The hull forms the end walls and floor of a panel-washing robot's sealed electrics box, 200 a year; x counts from the middle, y from the front wall, z from the glass, where frames stand 5 mm proud. Flat side walls close it at x ±196, lid skirts hang at y 0 and 555 down to z 180, and the lid's seal needs a rim at z 206. The front wall takes crossbar bolts M5 (x ±78, z 125/145), hinge nuts M4 (±109.5/±134.5, 166.5), driver studs M4 (±45, 105) and a gland M12 (−135, 97); the rear wall latch nuts M3 (±129/±141, 146), 22 mm switches (±145, 100), a gland M12 (−105, 135), an aerial (0, 155), an M8 eye (0, 38) and clip studs M4 (±180/0, 76.5; −180, 45.5); the floor tray standoffs M4 (x ±45, y 78/238; ±152, 170) and studs M5 for 8 kg of batteries (±60, 289.7/530.3).

Water must stay out, so I make both walls and the floor from one strip of 2 mm 5052 and leave only the seams along the side walls to weld. This alloy folds well at a 2 mm inner radius and resists wet service.

All holes are laser cut in the flat blank. Seven bends follow, from the rims inward, while the press brake can still reach them. Powder coating comes after welding.

Near the top, each end wall steps in by 8 mm between z 176 and 184. The lid's skirt then hangs flush with the wall below it, and the rim rises behind it to the seal at z 206.

The floor lies at z 17, which leaves 12 mm over a frame. At the front a sloped bow joins it to the wall, from y 63 up to z 70.

CAD program (OpenSCAD, mm):

```openscad
// Hull. Front wall, bow, floor and rear wall in one bent sheet.

$fn = 96;
eps = 0.01;

SIDES = [1, -1];  // left, right
CLEAR_5 = 5.5;  // ISO 273, medium
CLEAR_8 = 9;
CLINCH_HOLE_3 = 4.2;
CLINCH_HOLE_4 = 5.4;
STANDOFF_D_4 = 7.1;
CELL = 20;
ROWS = [-CELL / 2, CELL / 2];  // heights of the crossbar's two slots from its middle, where its bolts pass
SHEET = 2;
BEND_R = 2;
HULL_W = 396;
HULL_L = 555;
HULL_TOP = 206;
FLOOR_Z = 17;  // the sloped bow and the floor
KNEE_Z = 70;
BOW_RUN = 63;
JOGGLE = 8;  // the end walls step in behind the lid's skirt
JOGGLE_Z = 176;
HULL_X = HULL_W / 2;
WALL_X = HULL_X - SHEET;
RAIL_Z = 135;
SLOT_Z = [for (row = ROWS) RAIL_Z + row];
HULL_BOLT_X = 78;
FRONT_GLAND = [-135, 97];  // x, z of the sensor leads
REAR_GLAND = [-105, 135];
STOP_AT = [-145, 100];  // x, z in the rear wall
ISOLATOR_AT = [145, 100];
AERIAL_AT = [0, 155];
PANEL_HOLE = 22.3;  // for 22 mm controls to IEC 60947-5-1 and an SMA bulkhead
AERIAL_HOLE = 6.5;
EYE_AT = [0, 38];
HINGE_X = 122;
HINGE_Z = 179;
HINGE_PITCH = 25;
HINGE_SCREW_X = [for (s = SIDES, k = SIDES) s * HINGE_X + k * HINGE_PITCH / 2];
LATCH_X = 135;
HOOK_Z = 188;
LATCH_REACH = 32;
LATCH_HOLE = -10;
LATCH_PITCH = 12;
LATCH_Z = HOOK_Z - LATCH_REACH;
LATCH_SCREWS = [for (s = SIDES, k = SIDES) [s * LATCH_X + k * LATCH_PITCH / 2, LATCH_Z + LATCH_HOLE]];
SENSOR_TOP = 14;
SENSOR_CAP = 8;
REAR_SENSOR_Z = 48;
REAR_CLIP_X = 180;  // P-clips on studs in the rear wall; the feed runs under the lead from sensor to sensor
REAR_CLIP_SCREW = 10.5;
REAR_FEED_Z = 56;
REAR_LEAD_Z = REAR_SENSOR_Z + SENSOR_TOP + SENSOR_CAP / 2;
CLIP_STUDS = concat(
    [for (k = [1, 0, -1]) [k * REAR_CLIP_X, REAR_LEAD_Z + REAR_CLIP_SCREW]],
    [[-REAR_CLIP_X, REAR_FEED_Z - REAR_CLIP_SCREW]]
);
PACK_L = 210;
PACK_Y = 410;
PACK_PLAY = 0.3;
HOLDER_STUD_X = 60;
HOLDER_HOLE_Y = 15;
HOLDER_Y = PACK_L / 2 + PACK_PLAY;
HOLDER_STUDS = [for (a = SIDES, b = SIDES) [a * HOLDER_STUD_X, PACK_Y + b * (HOLDER_Y + HOLDER_HOLE_Y)]];
TRAY_SCREWS = concat(
    [for (x = [-45, 45], y = [78, 238]) [x, y]],
    [for (x = [-152, 152]) [x, 170]]
);
BRUSH_DRIVER_AT = [0, 105];
DRIVER_L = 104;
DRIVER_EAR = 14;
DRIVER_STUDS = [for (s = SIDES) s * (DRIVER_L - DRIVER_EAR) / 2];

OVER = 10;  // the outline runs on above the open top, then is trimmed

// Outer face of the hull, seen from the side, with its bends rounded.
module hull_outline() {
    step = [[JOGGLE, HULL_TOP + OVER], [JOGGLE, JOGGLE_Z + JOGGLE], [0, JOGGLE_Z]];
    offset(r = -BEND_R) offset(delta = BEND_R)
        offset(r = BEND_R + SHEET) offset(delta = -BEND_R - SHEET)
            polygon(concat(
                step,
                [[0, KNEE_Z], [BOW_RUN, FLOOR_Z], [HULL_L, FLOOR_Z]],
                [for (i = [2, 1, 0]) [HULL_L - step[i][0], step[i][1]]]
            ));
}

// Section of the bent sheet; the metal lies inside the outline.
module folded() {
    difference() {
        hull_outline();
        offset(r = -SHEET) hull_outline();
        translate([-eps, HULL_TOP]) square([HULL_L + 2 * eps, OVER + 1]);
    }
}

module hole(d) {
    cylinder(d = d, h = 2 * (SHEET + 1), center = true);
}

// Each row is a diameter and the places of its holes.
hinges = [for (x = HINGE_SCREW_X) [x, HINGE_Z - HINGE_PITCH / 2]];
front = [
    [CLINCH_HOLE_4, hinges],
    [CLEAR_5, [for (s = SIDES, z = SLOT_Z) [s * HULL_BOLT_X, z]]],
    [12.2, [FRONT_GLAND]],
    [4, [for (x = DRIVER_STUDS) [BRUSH_DRIVER_AT[0] + x, BRUSH_DRIVER_AT[1]]]]
];
rear = [
    [CLINCH_HOLE_3, LATCH_SCREWS],
    [12.2, [REAR_GLAND]],
    [PANEL_HOLE, [STOP_AT, ISOLATOR_AT]],
    [AERIAL_HOLE, [AERIAL_AT]],
    [CLEAR_8, [EYE_AT]],
    [4, CLIP_STUDS]
];
floor_holes = [
    [STANDOFF_D_4, TRAY_SCREWS],
    [5, HOLDER_STUDS]
];

difference() {
    rotate([90, 0, 90])
        linear_extrude(height = 2 * WALL_X, center = true)
            folded();

    for (wall = [[0, front], [HULL_L, rear]])
        for (row = wall[1])
            for (p = row[1])
                translate([p[0], wall[0], p[1]])
                    rotate([90, 0, 0])
                        hole(row[0]);

    for (row = floor_holes)
        for (p = row[1])
            translate([p[0], p[1], FLOOR_Z])
                hole(row[0]);
}
```
